Between a drone's payload and its petrol engine we want a light shield, to keep hot air and oil mist off the camera. Origin: centre line, top of the payload plate, in the plane of the fixing screws; Y to the rear.

- Bottom: the payload plate, 114 mm wide, with two M3 screws at X ±28.
- Top: the frame's plate at Z 121. Three M3 screws come down through it at X −80, 0 and 80; nobody can hold a nut there.
- Behind: an engine rail begins at Y 35.5. The engine, with its muffler and air filter, spans X −106 to 100 and hangs down to Z −47. The camera hangs under the payload plate, which is 3 mm thick.
- Sides: the nearest battery lead, 5 mm thick, runs at X 122, Z 107.

The engine needs air, so leave the shield open behind. It carries no payload weight. People will grab its edges when they reach for the engine. 400 a year.

This is a screen, not a structure, so 1 mm 5052 sheet is enough, cut by laser, bent and powder coated. The face stands 12 mm ahead of the screws. It is 230 mm wide from foot to top, to cover the engine's upper part and still pass inside the battery leads.

The face alone would not screen the camera. The engine reaches 44 mm below the payload plate, and nothing would stand between the two there. With a foot only 130 mm wide, the air filter and the muffler would also stand out past the sides of the face, up to Z 44. The bottom flange therefore runs back over the plate, which ends at Y 8, and turns down 1 mm behind it as an apron, 220 mm wide, to Z −50. Beside the plate this flange closes the floor between face and apron. The apron's side and lower edges are hemmed like the wings', toward the engine. All this is one sheet, and weighs 159 g.

Flanges at top and bottom, 20 and 22 mm deep, take the screws. The top one has 4.2 mm holes for clinch nuts, so its screws go in from above alone. Two side wings run back 45 mm from the face and end 2.5 mm short of the rail. The flanges stop short of the corners to leave room for the brake's punch. Top and wings are bent first, then the apron, and the foot last. The apron then hangs 20 mm from the middle of the die, which must be less than 40 mm wide and more than 55 mm high. For the apron's own bend the die's top must be less than 16 mm wide, because the apron's side hems face the die and begin 8 mm from the bend.

Such thin sheet is too limp to tumble, and a raw edge would cut. The wings' rear and lower edges are therefore hemmed inward, which also stiffens them. No hem covers the rounded corners, where a hand will grab them, the wings' top edges, or the flanges' edges. The flat blank is therefore brushed on both sides before it is bent, until its edges are rounded by 0.3 mm. The model leaves this rounding out. Clinch nuts grip only in a square-edged hole, and would spin in a rounded one. Their holes are therefore cut at 3 mm, and drilled to 4.2 mm after the brushing.

The part in build123d (millimetres):

```python
"""Cowl. Lies on its face, with Y up the face and the flanges along Z.

The origin is on the face's front, level with the payload plate's top and 12 ahead of the brief's origin; Y here is the brief's Z, and Z its Y.
FRAME_Z, COWL_Y, COWL_Z and COWL_SCREW_Y count from the aircraft's own origin; only their differences matter here."""

import math
from build123d import *

M3_CLEAR = 3.4
M3_CLINCH = 4.2
FRAME_Z = 359
COWL, COWL_Y, COWL_Z, COWL_WIDTH, COWL_WING, COWL_FLANGE, COWL_R = 1, -70, 238, 230, 45, 20, 5
COWL_HEM, COWL_HEM_START = 4, 8  # the wings' rear and lower edges, which a hand meets, are hemmed inward; the lower hem keeps off the wing's bend
COWL_FOLD = COWL_WING - 2 * COWL
COWL_TOP_SCREWS, COWL_FOOT_SCREWS, COWL_SCREW_Y = (-80, 0, 80), (-28, 28), -58
# The foot flange runs on behind the payload plate, and down as an apron before what of the engine hangs below the plate.
# The blank is brushed before it is bent, until every edge is rounded by 0.3; this is not drawn. The clinch holes are drilled to size after it, and stay square
COWL_APRON, COWL_APRON_Z = 50, 21.5  # its depth below the plate's top, and the middle of its sheet, which stands 1 clear of the plate


def strip(points, thickness):
    """The section of a bent sheet along its middle line, with inside radii of one thickness."""
    with BuildSketch() as section:
        with BuildLine():
            FilletPolyline(*points, radius=1.5 * thickness)
        trace(line_width=thickness)
    return section.sketch


def hem():
    """The section of a hem about the middle of its fold, with X toward the sheet and Y toward its edge."""
    with BuildSketch() as section:
        Circle(2 * COWL)
        Circle(COWL, mode=Mode.SUBTRACT)
        Rectangle(4 * COWL, 2 * COWL, align=(Align.CENTER, Align.MAX), mode=Mode.SUBTRACT)
        with Locations((-1.5 * COWL, 0)):
            Rectangle(COWL, COWL_HEM, align=(Align.CENTER, Align.MAX))
    return section.sketch


def cowl_panel():
    """The flat of the cowl's face, and for each of its edges the flange: from, to, length."""
    low, high, side = 2 * COWL, FRAME_Z - COWL_Z - 2 * COWL, COWL_WIDTH / 2 - 2 * COWL
    corners = [Vector(-side, low), Vector(side, low), Vector(side, high), Vector(-side, high)]
    flanges = []
    for k, (length, gap) in enumerate(((COWL_APRON_Z, 5), (COWL_FOLD, 3), (COWL_FLANGE, 26), (COWL_FOLD, 3))):  # the gaps at their ends leave room for the brake's punch
        a, b = corners[k], corners[(k + 1) % 4]
        along = (b - a).normalized()
        flanges.append((a + along * gap, b - along * gap, length))
    return corners, flanges


def cowl_hems(a, b):
    """A wing's two hems, behind and below: the middle of the fold, the way to the edge, and the length. X runs along the wing from its middle, Y back from the face."""
    half, down, end = (b - a).length / 2, math.copysign(1, a.Y - b.Y), COWL_FOLD - COWL_R
    return [(Vector(0, COWL_FOLD), Vector(0, 1), 2 * (half - COWL_R)), (Vector(down * half, (COWL_HEM_START + end) / 2), Vector(down, 0), end - COWL_HEM_START)]


def apron_hems(side):
    """The apron's three hems, below and at its sides: the middle of the fold, the way to the edge, and the length."""
    low, start, end = 2 * COWL - COWL_APRON, 2 * COWL - COWL_APRON + COWL_R, -COWL_HEM_START
    return [((0, low), (0, -1), 2 * (side - COWL_R)), *[((s * side, (start + end) / 2), (s, 0), end - start) for s in (-1, 1)]]


corners, flanges = cowl_panel()
with BuildPart() as cowl:
    with BuildSketch():
        Polygon(*corners, align=None)
    extrude(amount=COWL)
    for a, b, length in flanges:
        along = (b - a).normalized()
        outward = along.cross(Vector(0, 0, 1))
        line = [(-1, COWL / 2), (1.5 * COWL, COWL / 2), (1.5 * COWL, length)]
        if length == COWL_APRON_Z:  # the foot flange turns down behind the plate
            line.append((COWL_APRON, length))
        with BuildSketch(Plane((a + b) / 2, x_dir=outward, z_dir=-along)):
            add(strip(line, COWL))
        extrude(amount=(b - a).length / 2, both=True)
    fillet(cowl.edges().group_by(Axis.Z)[-1].sort_by(SortBy.LENGTH)[:4], COWL_R)
    fillet(cowl.edges().filter_by(Axis.Z).group_by(Axis.Y)[0], COWL_R)  # the apron's lower corners
    for a, b, _ in flanges[1::2]:
        wing = Plane((a + b) / 2, x_dir=b - a, z_dir=(b - a).cross(Vector(0, 0, 1)))
        for middle, edge, length in cowl_hems(a, b):
            toward = wing.x_dir * edge.X + wing.y_dir * edge.Y
            with BuildSketch(Plane(wing.from_local_coords(middle), x_dir=wing.z_dir, z_dir=wing.z_dir.cross(toward))):
                add(hem())
            extrude(amount=length / 2, both=True)
    front = Vector(0, 0, -1)
    for middle, edge, length in apron_hems(flanges[0][1].X):
        with BuildSketch(Plane((*middle, COWL_APRON_Z + 1.5 * COWL), x_dir=front, z_dir=front.cross(Vector(*edge, 0)))):
            add(hem())
        extrude(amount=length / 2, both=True)
    for d, y, row in ((M3_CLEAR, 0, COWL_FOOT_SCREWS), (M3_CLINCH, FRAME_Z - COWL_Z, COWL_TOP_SCREWS)):
        with Locations([(x, y, COWL_SCREW_Y - COWL_Y) for x in row]):
            Cylinder(d / 2, 4 * COWL, rotation=(90, 0, 0), mode=Mode.SUBTRACT)

result = cowl.part
```
